Two rotors under a pool cleaner are driven from a horizontal shaft, each through a pair of equal bevel gears at right angles. I'd like one gear for all four places: 80,000 a year.

Measure from the point where the two axes cross, in mm. Both shafts are hexagons, 7.938 across flats. The horizontal one passes right through its gear and has a hole for a 2 mm spring pin 27.6 from that point. The upright spindle ends 16 from it, with an M4 screw and a 12 mm washer. Its gear also runs in a bearing, 12 × 24 × 6, whose near face is 24.6 from the point. Only the inner race, 15.8 across, may be touched.

They turn at 240 rpm under water without grease. A rotor normally takes 0.05 N m; a jammed one can draw 0.35.

Both places can share a gear if it has everything each shaft needs: a through bore, a journal, a seat for the screw and a pin hole. One acetal moulding does that, and acetal runs wet without grease.

It has 24 teeth, module 1.5, with a 7 mm face. A jammed rotor puts 0.35 N m / 0.0155 m = 23 N on the teeth, roughly 7 MPa at the root. Normal running is a seventh of that.

Behind the teeth a hub 14.6 mm across ends at 24.6 mm and meets only the inner race. The 12 mm journal beyond it fills the bearing's width. In front, a dish with its floor at 16 mm takes the screw's washer. A groove in the back keeps the section even.

The hexagon is true at the back of the teeth and opens both ways for draft. The pin hole is drilled through the journal after moulding.

The part in build123d (millimetres):

```python
"""Miter gear."""

import math
from build123d import *

AXLE_Y, AXLE_Z = 91.5, 90
BOSS = 7.4
BEARING_BORE = 12
BEARING_W = 6
HEX_BORE = 8
TOWER_TOP = 82
MODULE, CROSS_TEETH, DRIVE_TEETH, PINION_TEETH, RING_TEETH = 2, 16, 32, 15, 60
FINE_MODULE = 1.5
MITER_TEETH = 24
RING_REACH = MODULE * (RING_TEETH - PINION_TEETH) / 2
CROSS_REACH = RING_REACH + MODULE * (CROSS_TEETH + DRIVE_TEETH) / 2
CROSS_RISE = math.degrees(math.acos(AXLE_Y / CROSS_REACH))
CROSS_Z = AXLE_Z + CROSS_REACH * math.sin(math.radians(CROSS_RISE))
MITER_BACK, MITER_FLOOR = CROSS_Z - TOWER_TOP, 16  # from the apex
GEAR_PIN = 2
MITER_PIN = MITER_BACK + BEARING_W / 2


def level(z):
    return Plane.XY.offset(z)


def polar(radius, degrees):
    return radius * math.cos(math.radians(degrees)), radius * math.sin(math.radians(degrees))


def outline(corners, grow=0.0, plane=Plane.XY):
    """A face through corners (u, v) or (u, v, radius), grown outward."""
    spots = [Vector(c[0], c[1]) for c in corners]
    sense = math.copysign(1, sum(a.cross(b).Z for a, b in zip(spots, spots[1:] + spots[:1])))
    runs = []
    for k, corner in enumerate(corners):
        come, go = (spots[k] - spots[k - 1]).normalized(), (spots[(k + 1) % len(spots)] - spots[k]).normalized()
        tip = spots[k] + (come + go).cross(Vector(0, 0, sense)) * (grow / (1 + come.dot(go)))
        turn = math.atan2(come.cross(go).Z, come.dot(go))
        if len(corner) > 2 and corner[2] and abs(turn) > 1e-3:
            radius = max(corner[2] + grow * math.copysign(1, turn * sense), 0.3)
            back = radius * math.tan(abs(turn) / 2)
            runs.append((tip - come * back, tip + (go - come).normalized() * (radius / math.cos(turn / 2) - radius), tip + go * back))
        else:
            runs.append((tip,))
    edges = []
    for run, after in zip(runs, runs[1:] + runs[:1]):
        if len(run) == 3:
            edges.append(Edge.make_three_point_arc(*run))
        if (run[-1] - after[0]).length > 1e-5:
            edges.append(Edge.make_line(run[-1], after[0]))
    face = Face(Wire(edges))
    return plane.from_local_coords(face if sense > 0 else -face)


def half_section(corners):
    """Corners (r, z) of a round piece, to revolve about z."""
    return outline(corners, plane=Plane.XZ)


def between(*faces):
    """A solid ruled from face to face."""
    return Solid.make_loft([f.outer_wire() for f in faces], ruled=True)


def prism(corners, plane, start, end, grow=0.0, draft=0.0):
    """A prism on plane(start) that runs to plane(end), its sides opening by the draft."""
    first = outline(corners, grow, plane(start))
    if not draft:
        return Solid.extrude(first, plane(end).origin - plane(start).origin)
    return between(first, outline(corners, grow + abs(end - start) * math.tan(math.radians(draft)), plane(end)))


def peg(start, end, diameter, draft=0.0):
    """A cylinder from start to end that narrows by the draft."""
    run = Vector(end) - Vector(start)
    plane = Plane(start, z_dir=run)
    if not draft:
        return Solid.make_cylinder(diameter / 2, run.length, plane)
    return Solid.make_cone(diameter / 2, diameter / 2 - run.length * math.tan(math.radians(draft)), run.length, plane)


def hexagon(flats=HEX_BORE):
    return [polar(flats / math.sqrt(3), 60 * k) for k in range(6)]


def hex_bore(waist, *mouths):
    """The seat on a hexagon shaft: true at its waist, with draft toward both ends and a lead-in at each mouth."""
    seat = prism(hexagon(), level, waist, waist + 30, 0, 0.55) + prism(hexagon(), level, waist, waist - 30, 0, 0.55)
    return seat + [prism(hexagon(), level, z - math.copysign(0.5, z - waist), z, 0, 30) for z in mouths]


def turned(corners, at=(0, 0, 0)):
    return Solid.revolve(half_section(corners), 360, Axis.Z).moved(Location(at))


def around(count, first=0.0):
    return [first + 360 * k / count for k in range(count)]


def post(x, y, root, tip, diameter=BOSS, draft=0.7):
    """An upright boss or hole with that diameter at its tip."""
    return peg((x, y, tip), (x, y, root), diameter, -draft)


def tooth_flank(teeth, module, radii, shift=0.0, thin=0.1):
    """Half the angle of an involute tooth at each radius, in degrees; thin: backlash taken off, in modules."""
    base = teeth * module / 2 * math.cos(math.radians(20))
    involute = lambda radius: math.tan(a := math.acos(min(base / radius, 1))) - a
    pitch = (math.pi / 2 + 2 * shift * math.tan(math.radians(20)) - thin) / teeth + involute(teeth * module / 2)
    return [math.degrees(pitch - involute(r)) for r in radii]


def toothed(teeth, flank, z=0.0):
    """A face with a tooth on x; flank: (radius, half angle) at the root, the flank's start, its middle and the tip."""
    edges = []
    for angle in around(teeth):
        up, down = ([(*polar(r, angle + s * half), z) for r, half in flank] for s in (-1, 1))
        following = (*polar(flank[0][0], angle + 360 / teeth - flank[0][1]), z)
        edges += [Edge.make_line(up[0], up[1]), Edge.make_three_point_arc(*up[1:]), Edge.make_line(up[3], down[3]),
                  Edge.make_three_point_arc(*down[:0:-1]), Edge.make_line(down[1], down[0]), Edge.make_line(down[0], following)]
    return Face(Wire(edges))


def flank_of(teeth, module, shift=0.0, thin=0.1, tip=1.0, root=1.25):
    pitch = teeth * module / 2
    low, high = pitch - (root - shift) * module, pitch + (tip + shift) * module
    start = max(pitch * math.cos(math.radians(20)), low + 0.25 * module)
    radii = [low, start, start + 0.45 * (high - start), high]
    return list(zip(radii, tooth_flank(teeth, module, radii, shift, thin)))


def bevel_back(teeth, mate, shift=0.0):
    """From the apex to a bevel gear's back face."""
    return FINE_MODULE * (mate / 2 + (1.25 - shift) * teeth / math.hypot(teeth, mate)) + 1.2


def bevel(teeth, mate, shift=0.0, face=7):
    """Straight bevel teeth on their cone, with the apex at the origin and the gear below it."""
    cone = math.atan2(teeth, mate)
    virtual = teeth / math.cos(cone)
    reach = FINE_MODULE * math.hypot(teeth, mate) / 2
    heel = [(r * math.cos(cone), reach * math.cos(cone) - (r - virtual * FINE_MODULE / 2) * math.sin(cone), half / math.cos(cone))
            for r, half in flank_of(virtual, FINE_MODULE, shift, thin=0.14, tip=0.95)]
    toe, back = 1 - face / reach, bevel_back(teeth, mate, shift)
    (root_r, root_h, _), (tip_r, tip_h, _) = heel[0], heel[-1]
    star = between(*(toothed(teeth, [(r * depth / h, half) for r, h, half in heel], -depth) for depth in (tip_h * toe - 1, back)))
    return star & turned([(0, -root_h * toe), (root_r * toe - 0.4, -root_h * toe), (tip_r * toe - 0.4, -tip_h * toe + 0.3), (tip_r, -tip_h * toe + 0.3),
                          (tip_r, -back), (0, -back)])


def journal(shoulder, end):
    """A sleeve for a ball bearing, true at its shoulder, with draft and a lead-in."""
    r, way = BEARING_BORE / 2, math.copysign(0.4, end - shoulder)
    tip = r - 0.0096 * abs(end - shoulder)
    return turned([(0, shoulder), (r, shoulder), (tip, end - way), (tip - 0.4, end), (0, end)])


def pin_hole(z):
    """For a spring pin, across the hexagon's flats."""
    return peg((0, -8, z), (0, 8, z), GEAR_PIN)


drilled = True

with BuildPart() as gear:
    add(bevel(MITER_TEETH, MITER_TEETH))
    add([post(0, 0, -18, -MITER_BACK, 14.6), journal(-MITER_BACK, -MITER_BACK - BEARING_W)])
    revolve(half_section([(0, -MITER_FLOOR), (9.6, -MITER_FLOOR), (11.8, -13.8), (11.8, -5), (0, -5)]), Axis.Z, mode=Mode.SUBTRACT)
    revolve(half_section([(7.4, -18.8), (12.8, -18.8), (14.8, -21), (7.4, -21)]), Axis.Z, mode=Mode.SUBTRACT)
    add(hex_bore(-bevel_back(MITER_TEETH, MITER_TEETH), -MITER_BACK - BEARING_W, -MITER_FLOOR), mode=Mode.SUBTRACT)
    if drilled:
        add(pin_hole(-MITER_PIN), mode=Mode.SUBTRACT)

result = gear.part
```
